A magnetic crawler rolls on the painted, oily inside of a steel fuel tank, and this tyre gives one of its four wheels their grip; the yearly need is 48. It sits on an aluminium rim, black anodised all over, with a plain drum, 79 mm in diameter and 34 mm wide, and under a steady 230 N it must keep the axle's centre 55.3 mm from the wall, while a wheel housing round it leaves a diameter of 118 mm. It passes up to 12 N m in both directions, scrubs sideways when the crawler turns on the spot, meets petrol and crude vapour, and must not build up static charge.

Fuel and oil settle the rubber: nitrile, in an antistatic grade. It is moulded straight onto the rim and bonded there. The bond sees 12 N m / 39.5 mm = 304 N over 8,400 mm², only 0.04 MPa, so the drum needs no ribs or keys.

An antistatic rubber alone doesn't meet the need on static: the wall is painted and the rim anodised, so charge on the rubber has no sure way out. I therefore bond the tyre with a conductive agent, and ask the rim's designer to mask the whole drum and the rim's seat on its hub, a ring 44 mm across, from the anodising. Tyre and hub cover both. The cartridge that holds the axle's bearings is anodised too, so I ask its designer to leave its 28 mm bearing bore and its 52 mm square face on the crawler's body bare as well, or the charge only gathers on the wheel's metal. The need is met only with all of these, so no tyre is moulded onto an anodised drum. Each finished wheel must then measure less than 100 MΩ from tread to hub seat, and again, once fitted, from tread to the earthed body.

The outside is 112 mm. I expect it to give about 0.7 mm under 230 N, which puts the axle at 55.3 mm; the first tyres must confirm this. The rubber is 16.5 mm thick and covers the full 34 mm of the drum.

Eleven grooves, 3 mm wide and 1.5 mm deep, cross the tread and give oil a way out of the contact. They run parallel to the axle, so the tyre draws out of its mould endways, without slides. The outer edges have 1 mm chamfers.

CAD program (FreeCAD, mm):

```python
"""Tyre."""

import FreeCAD as App
import Part
from FreeCAD import Vector

TYRE_D = 112
TYRE_W = 34
GROOVES, GROOVE_W, GROOVE_DEPTH = 11, 3, 1.5
TYRE_Z = 21
RIM_D = 79  # the drum, bare of anodising under a conductive bonding agent


def make_tyre():
    tyre = Part.makeCylinder(TYRE_D / 2, TYRE_W, Vector(0, 0, TYRE_Z))
    tyre = tyre.makeChamfer(1, [e for e in tyre.Edges if isinstance(e.Curve, Part.Circle)])
    # the seam goes to -x, where the first groove removes it
    tyre.rotate(Vector(0, 0, 0), Vector(0, 0, 1), 180)

    rim = Part.makeCylinder(RIM_D / 2, TYRE_W, Vector(0, 0, TYRE_Z))
    groove = Part.makeBox(
        2 * GROOVE_DEPTH, GROOVE_W, TYRE_W,
        Vector(TYRE_D / 2 - GROOVE_DEPTH, -GROOVE_W / 2, TYRE_Z),
    )
    groove = groove.makeFillet(0.6, [e for e in groove.Edges if e.BoundBox.ZLength > TYRE_W / 2])
    grooves = [
        groove.rotated(Vector(0, 0, 0), Vector(0, 0, 1), 180 + i * 360 / GROOVES)
        for i in range(GROOVES)
    ]
    return tyre.cut([rim] + grooves)


result = make_tyre()
Part.show(result)
```
